- Front seat for a swivelling air nozzle in a chamber wall. People see it and brush past it.
- Datum: nozzle axis, on the front face of a 1.5 mm panel.
- The panel has a 92 hole, and three 6.5 holes on a 106 circle for fixings.
- The nozzle is a ball of radius 35, its centre 35.65 behind the datum. Its spout is 32 outside, blends into the ball with a 2 mm radius, and ends 36 from the centre.
- The ball is pressed forward into the seat by a soft ring, and must tilt 22.5 degrees every way.
- Wiped with 70% isopropanol.
- 1920 a year, no press tools or moulds.

The ball sits well behind the panel, so the seat is a dish with a hole for the ball to bear on. It is round and thin, and with press tools excluded I spin it from 1 mm stainless 304 and polish it.

The hole sets the swivel. The spout's blend ends 29.1 degrees from its axis, since sin⁻¹(18/37) = 29.1. Tilted by 22.5, it reaches 51.6 degrees. A hole of 55 touches the ball at sin⁻¹(27.5/35) = 51.8, so the ball still bears all round at full tilt.

That contact lies 14 behind the panel's face, at the back edge of the hole, which fixes the dish's depth. The sides flare out to an 88 mouth and give the tilted spout room.

The flange is 120 across and only 1 mm proud. It covers the 92 hole and leaves a flat land round the 106 circle, where studs can be welded behind and no screw shows.

CAD program (CadQuery, mm):

```python
"""Nozzle seat. Recessed dish; the ball bears on the edge of its hole. Three studs, not drawn here, are welded on the flange's back, so that no screw faces the chamber"""

import math

import cadquery as cq

SPUN = 1
NOZZLE_D, NOZZLE_HOLE, SEAT_R, SEAT_DEPTH = 120, 92, 27.5, 14

top, floor = SPUN, SPUN - SEAT_DEPTH
rim, foot = NOZZLE_HOLE / 2 - 2, SEAT_R + 4
shift = SPUN * math.tan(math.atan2(SEAT_DEPTH, rim - foot) / 2)

# Corners of the section, with the radius of each bend
bends = [
    (rim, top, 2 + SPUN),
    (foot, floor, 2),
    (foot + shift, floor - SPUN, 2 + SPUN),
    (rim + shift, top - SPUN, 2),
]
corners = [(x, z) for x, z, radius in bends]
points = [
    (NOZZLE_D / 2, top),
    *corners[:2],
    (SEAT_R, floor),
    (SEAT_R, floor - SPUN),
    *corners[2:],
    (NOZZLE_D / 2, top - SPUN),
]

section = cq.Sketch().polygon(points + points[:1])
for x, z, radius in bends:
    section = (
        section.reset()
        .vertices(cq.selectors.NearestToPointSelector((x, z, 0)))
        .fillet(radius)
    )
section.reset()

seat = cq.Workplane("XZ").placeSketch(section).revolve(360, (0, 0, 0), (0, 1, 0))

result = seat
```
